In a robot vacuum the dust bin drops in from above, with its filter facing a fixed air duct. The joint between them must not leak, or the fan draws past the filter.

- Filter flange: 138 x 48 mm outside, with an air opening of 125 x 35 mm that stays clear.
- The duct offers a flat seat, shaped to suit the gasket. With the bin fully down, seat and flange are parallel and 2 mm apart.
- Both lean 1.7 degrees from upright, so the gap closes as the bin descends.
- Suction up to 13 kPa; fine dust.
- The bin is taken out and put back by hand every few days, and must not need force.
- It stays on the duct when the bin comes out.
- 300,000 a year.

The bin goes down by its own weight and a light push, so the seal has to be soft: foam, cut flat from sheet on a steel-rule die. It must be a soft closed-cell grade, because open cells would let air through the band even when squeezed. At this shape no mould is needed.

It is 3 mm thick in a gap of 2 mm, so it is squeezed by a third. That takes up small errors of flange and seat. Because the faces lean, the last 1 mm of closing is spread over 1 / tan 1.7° = 34 mm of the bin's travel. The flange rubs the foam only over that last part.

The frame measures 137 x 47 mm outside, 0.5 mm inside the flange's edge all round. Its opening is 127 x 37 mm, 1 mm clear of the air opening on each side. This leaves a band 5 mm wide, enough to glue to the duct and to seal. The outer corners are rounded to 7 mm.

CAD program (FreeCAD, mm):

```python
"""Filter gasket."""

import FreeCAD as App
import Part
from FreeCAD import Vector

FILTER_SIZE = (128, 38)
GASKET_T = 3


def rounded_box(length, width, height, r):
    """Box centred on the origin in x and y, with its upright edges rounded."""
    box = Part.makeBox(length, width, height, Vector(-length / 2, -width / 2, 0))
    upright = [e for e in box.Edges if e.BoundBox.ZLength > height / 2]
    return box.makeFillet(r, upright)


def make_filter_gasket():
    outer = rounded_box(FILTER_SIZE[0] + 9, FILTER_SIZE[1] + 9, GASKET_T, 7)
    inner = rounded_box(FILTER_SIZE[0] - 1, FILTER_SIZE[1] - 1, GASKET_T, 2)
    return outer.cut(inner)


result = make_filter_gasket()
Part.show(result)
```
